- Keeps dirt thrown up by a robot's drive wheel away from the electronics above it.
- Datum: the axle; x along travel, z up, y outward from the tyre's inner face.
- Tyre: 180 mm diameter, y = 0 to 50. It rises up to 8 mm over bumps, and the wheel is taken off outward.
- Two posts stand before and behind the wheel. Their M4 threads offer seats at x = ±104.5, y = 42.5, z = -15 and +45.
- The screws that hold the electronics reach down to z = 108. A side wall's screw heads lie at y = 58. A moving plate ends at y = -5, and its pivot pin's head at y = -1.
- 400 a year, for dry warehouse floors. No load but grit and the odd knock from a hand.

One strip bent into an arch does the job: 1.5 mm DC01, laser-cut, folded and zinc-plated. The legs lie against the seats at x = ±104.5 and take two screws each through 5 mm holes.

Inside the legs, 13 mm stays free beside the tyre. The roof's top is at z = 106, 2 mm below the ends of the electronics' screws. Its underside at 104.5 leaves 14.5 mm over the tyre at rest and 6.5 when the wheel is fully up. Four 45 degree bends bring the strip round the tyre; square corners would save two bends, but take some 45 mm more strip.

The strip is 54 mm wide, from y = 2 to 56. That covers the tyre but for its inner 2 mm, and clears the wall's screws, the moving plate and its pin's head. Both sides are open, so the wheel comes off with the guard in place.

The model, in CadQuery:

```python
"""Wheel guard. z counts from the floor, 90 below the axle; y = 0 is the strip's middle, 29 out from the tyre's inner face."""

import math
import cadquery as cq

WALL_T = 1.5
TUBE = 25
POST_X = 118
POST_Y = 262.5
ARM_TOP = 200
GUARD_Y, GUARD_W, GUARD_TOP, GUARD_SCREW_Z = 222, 54, ARM_TOP - 4, (75, 135)


def arch(half, r):
    """Solid under a symmetric run, as wide as the strip, with its upper corners rounded."""
    return (
        cq.Workplane("XZ")
        .polyline(half + [(-x, z) for x, z in half[::-1]])
        .close()
        .extrude(GUARD_W / 2, both=True)
        .edges("|Y and (not <Z)")
        .fillet(r)
    )


GUARD_X = POST_X - TUBE / 2 - 1
GUARD_BOTTOM = GUARD_SCREW_Z[0] - 13

# The bends are 45 degrees, with an inner radius of WALL_T
setback = WALL_T * math.tan(math.radians(45 / 2))
outer = [(GUARD_X, GUARD_BOTTOM), (GUARD_X, GUARD_TOP - 40), (GUARD_X - 40, GUARD_TOP)]
inner = [
    (GUARD_X - WALL_T, GUARD_BOTTOM),
    (GUARD_X - WALL_T, GUARD_TOP - 40 - setback),
    (GUARD_X - 40 - setback, GUARD_TOP - WALL_T),
]
guard = arch(outer, 2 * WALL_T).cut(arch(inner, WALL_T))

# Screw holes through both legs
screws = (
    cq.Workplane("YZ")
    .pushPoints([(POST_Y - GUARD_Y - GUARD_W / 2, z) for z in GUARD_SCREW_Z])
    .circle(5 / 2)
    .extrude(POST_X, both=True)
)
guard = guard.cut(screws)

result = guard
```
